- Two taper roller bearings 32008 carry a robot's wrist. A locknut clamps their inner rings together. Set the distance between these rings, so that the bearings run with 2 to 4 kN of preload whatever the casting's tolerance.
- Shaft: 40 mm, with a 1.2 mm chamfer on the end that goes in first.
- The outer rings rest on shoulders 52 mm apart; the gap between the seated inner rings is about the same, and is measured on each hub.
- Round the shaft between the shoulders: a rough cast bore of about 59 to 60 mm, which also holds the grease.
- The shaft is pushed in last, through both bearings, and can't be guided by hand inside.
- One a robot, 600 a year.

Preload depends on hundredths of a millimetre, which no casting holds. So the length is left to the end: the piece is turned slightly over its nominal 52 mm, and then ground to the gap measured on its own hub, less 0.02 mm.

It takes the locknut's full clamping force, so I use 42CrMo4. The bore is 40.2 mm, easy on the shaft. The outside is 56 mm, 1.5 to 2 mm clear of the cast bore. That leaves room for grease, and keeps the loose spacer within 2 mm of the middle until the shaft arrives. The 1 mm chamfer in the bore, the shaft's own 1.2 mm and 0.1 mm of play catch 2.3 mm, so the shaft finds its way in. A spacer of 54 mm could lie 3 mm off the middle, and the shaft could butt against it.

Both ends are turned down to 45.5 mm over a length of 5 mm. They press on the small ends of the inner rings, where bearing tables allow 46 mm at most, because the cages stand out there. Mere chamfers of 3.5 mm would leave end faces of 49 mm, 3 mm too wide, and the spacer could rub on the cages. Chamfers of 1 mm on the two steps ease it into the cast bore. Bore and outside are turned in one chucking.

The part in build123d (millimetres):

```python
"""Wrist spacer."""

import math
from typing import NamedTuple
from build123d import *

class Bearing(NamedTuple):
    bore: float
    outside: float
    width: float


WRIST_BEARING = Bearing(40, 68, 19)
PIVOT_CORE = 60
NOSE_SHOULDER = 26
SPACER_END = (45.5, 5)  # diameter and length, clear of the cages: a 32008 allows 46 at the small end of its inner ring


def corner_arc(before, p, after):
    """Start, middle and end of the arc that rounds the corner p."""
    at = Vector(*p[:2])
    if len(p) < 3 or not p[2]:
        return [at]
    a, b = ((Vector(*q[:2]) - at).normalized() for q in (before, after))
    half = math.radians(a.get_angle(b)) / 2
    return [at + a * (p[2] / math.tan(half)), at + (a + b).normalized() * (p[2] / math.sin(half) - p[2]), at + b * (p[2] / math.tan(half))]


def outline(points):
    """A face through corners (x, y) or (x, y, radius)."""
    if sum(a[0] * b[1] - a[1] * b[0] for a, b in zip(points, [*points[1:], points[0]])) < 0:
        points = points[::-1]
    arcs = [corner_arc(*three) for three in zip([points[-1], *points], points, [*points[1:], points[0]])]
    edges = []
    for arc, following in zip(arcs, [*arcs[1:], arcs[0]]):
        edges += [Edge.make_three_point_arc(*arc)] if len(arc) > 1 else []
        edges.append(Edge.make_line(arc[-1], following[0]))
    return Face(Wire(edges))


def broken(profile):
    """A profile of (r, z) or (r, z, chamfer), with its chamfers worked in."""
    points = []
    for before, p, after in zip([profile[-1], *profile], profile, [*profile[1:], profile[0]]):
        if len(p) < 3:
            points.append(p)
            continue
        for q in (before, after):
            share = p[2] / math.dist(p[:2], q[:2])
            points.append((p[0] + (q[0] - p[0]) * share, p[1] + (q[1] - p[1]) * share))
    return points


def revolved(profile):
    """A body about z; a third number rounds a corner."""
    with BuildPart() as part:
        revolve(Plane.XZ * outline(profile), Axis.Z)
    return part.part


def cone_spacer(shaft, core, length, end):
    """Its length sets the preload, 2 to 4 kN: it is ground to the gap measured between the seated cones, less 0.02. The hub's cast bore limits how far it lies off the middle until the shaft is in."""
    inside, outside, face, step = shaft / 2 + 0.1, core / 2 - 2, end[0] / 2, end[1]
    return [(inside, 0, 1), (face, 0), (face, step), (outside, step, 1),
            (outside, length - step, 1), (face, length - step), (face, length), (inside, length, 1)]


WRIST_SPACER = cone_spacer(WRIST_BEARING.bore, PIVOT_CORE, 2 * NOSE_SHOULDER, SPACER_END)
profile = WRIST_SPACER

result = revolved(broken(profile))
```
